A small camera drone carries a flat battery pack, 68 × 30 × 9 mm and 35 g, in a pocket in its belly. We need the lid, which owners open and close by hand without tools. Lengths run back from the opening's front edge. The recess for the lid is 81.9 long, 33 wide and 1.1 deep, and the pocket above it is 31 wide and 10.4 deep. Stops in the pocket keep the pack at least 12.2 behind the front edge. In front, two gaps 5.6 wide and 1.8 high, 10 either side of the middle, lead 1.3 forward to free space above the 1.1 thick belly, which is cut away below them. At the back, a recess 8.8 wide runs to 85.9, where the belly's inner face offers a ledge 5.8 wide. The ground is 32 below the belly. The lid must stay shut in a 1 m fall on to a hard floor, and nothing hard may dig into the pack. The yearly number is 100,000.

In a fall the pack pushes the lid outward and bows it, which pulls its ends in, so the ends need overlap. I mould it in ABS, with the latch in one piece with it. The plate is 81.6 × 32.7 × 1.1 mm, which leaves 0.15 all round.

Two tongues, 5 wide and 6 long, pass the front gaps and lie 4.5 on the belly. Three ribs, 2.4 high, resist the bowing. They stand on the outside, so the face toward the pack stays flat, and foam can fill the 1.4 mm above it.

At the back a hairpin, 8 wide at the belly with legs about 1 thick, bends when a fingernail pulls its free end forward. Its barb has a 25° lead-in, so the lid snaps shut, and it overlaps the ledge by about 0.6. It sits 0.4 above the ledge, so that it can drop in freely. The 1 m fall has to be tested.

The part in build123d (millimetres):

```python
"""Battery door, as it lies in the drone: x runs back, with the opening's front edge at -25.2, and z runs up from the ground, with the belly's outer face at 32."""

import math
from build123d import *

WALL, THIN, RIB, DRAFT = 1.1, 1.0, 0.48, 0.75  # shells, small mouldings, half a rib, degrees
SHUT_OFF = 3.5
BELLY = 32
BAY_X = (-25, 56.5)
BAY_HALF = 15.5
FLOOR = BELLY + WALL
TONGUE_Y, TONGUE_W, TONGUE_L, TONGUE_TIP, DOOR_PLAY = 10, 5, 6, (0.25, 1.5), 0.15  # the tip's underside and top, above the floor
LATCH_W, LATCH_GAP, LATCH_TOP, LATCH_BARB, LATCH_PLAY = 8, 2, 42.5, 0.75, 0.4  # the barb dips 0.22 as the hairpin bends
DOOR_RIB_Y = (-12, 0, 12)
DOOR_RIB_H = 2.4


def lean(height, draft=DRAFT):
    return abs(height) * math.tan(math.radians(draft))


def inset(points, by):
    """A polygon with each side moved inward."""
    pairs = list(zip(points, points[1:] + points[:1]))
    turn = math.copysign(1, sum(a[0] * b[1] - a[1] * b[0] for a, b in pairs))
    normals = [Vector(a[1] - b[1], b[0] - a[0]).normalized() * turn for a, b in pairs]
    moved = [Vector(p) + (m + n) * (by / (1 + m.dot(n))) for p, m, n in zip(points, normals[-1:] + normals, normals)]
    return [(p.X, p.Y) for p in moved]


def flat(points, z):
    with BuildSketch(Plane.XY.offset(z)) as sketch:
        with BuildLine():
            Polyline(points, close=True)
        make_face()
    return sketch.sketch


def prism(points, root, tip, draft=DRAFT):
    """A drafted extrusion that has the given outline at its tip, and grows toward its root."""
    with BuildPart() as body:
        loft([flat(inset(points, -lean(tip - root, draft)), root), flat(points, tip)], ruled=True)
    return body.part


def slab(x0, x1, y0, y1, root, tip, draft=DRAFT):
    return prism([(x0, y0), (x1, y0), (x1, y1), (x0, y1)], root, tip, draft)


DOOR_X, DOOR_HALF = (BAY_X[0] - 0.2, BAY_X[1] + 0.2), BAY_HALF + 1
LATCH_END = BAY_X[1] + WALL + LATCH_GAP + THIN


def latch_sides(x0, x1):
    half = LATCH_W / 2 - lean(LATCH_TOP + 1 - BELLY, SHUT_OFF)
    return slab(x0, x1, -half, half, BELLY - 1, LATCH_TOP + 1, SHUT_OFF)


def latch():
    """A hairpin, whose free end a fingernail pulls forward."""
    inner, outer = BAY_X[1], LATCH_END - DOOR_PLAY
    gap, bend = (inner + THIN + 0.1, outer - THIN), LATCH_TOP - THIN - LATCH_GAP / 2
    with BuildPart() as hairpin:
        with BuildSketch(Plane.XZ):
            with BuildLine():
                Polyline((inner + 0.1, bend), (inner - 0.1, FLOOR), (gap[0] - 0.15, FLOOR), (gap[0], bend))
                SagittaArc((gap[0], bend), (gap[1] - 0.1, bend), (gap[1] - 0.1 - gap[0]) / 2)
                Polyline((gap[1] - 0.1, bend), (gap[1], BELLY - 1), (outer, BELLY - 1), (outer - 0.1, bend))
                SagittaArc((inner + 0.1, bend), (outer - 0.1, bend), (outer - inner - 0.2) / 2)
            make_face()
        extrude(amount=LATCH_W / 2, both=True)
        add(latch_sides(inner - 1, outer + 1), mode=Mode.INTERSECT)
        with BuildSketch(Plane.XZ):  # barb with a 25 degree lead-in
            with BuildLine():
                catch, tip = FLOOR + LATCH_PLAY, LATCH_END + LATCH_BARB
                Polyline((outer - 0.5, catch), (tip, catch), (tip, catch + 0.35), (outer - 0.2, catch + 2.75), (outer - 0.5, catch + 2.75), close=True)
            make_face()
        extrude(amount=LATCH_W / 2 - 1.4, both=True)
    return hairpin.part


front, back, half = DOOR_X[0] + DOOR_PLAY, DOOR_X[1] - DOOR_PLAY, DOOR_HALF - DOOR_PLAY
with BuildPart() as door:
    add(slab(front, back, -half, half, BELLY, FLOOR, 0))
    for y in (TONGUE_Y, -TONGUE_Y):
        with BuildSketch(Plane.XZ.offset(-y)):  # tongues that hook over the belly, and stay on it when the cell bows the door in a fall
            with BuildLine():
                Polyline((front + 2.5, FLOOR), (front + 1.5, FLOOR + TONGUE_TIP[1]), *[(front - TONGUE_L, FLOOR + z) for z in TONGUE_TIP[::-1]], (front - 0.4, FLOOR + 0.05),
                         (front, FLOOR + 0.05), (front, FLOOR), close=True)
            make_face()
        extrude(amount=TONGUE_W / 2, both=True)
    add(slab(back - 1, BAY_X[1] + THIN - 0.05, -LATCH_W / 2, LATCH_W / 2, BELLY, FLOOR, 0))
    add([slab(front + 1, back - 1, y - RIB, y + RIB, BELLY, BELLY - DOOR_RIB_H) for y in DOOR_RIB_Y])  # ribbed outside, so that only foam touches the cell
    add(latch())

result = door.part
```
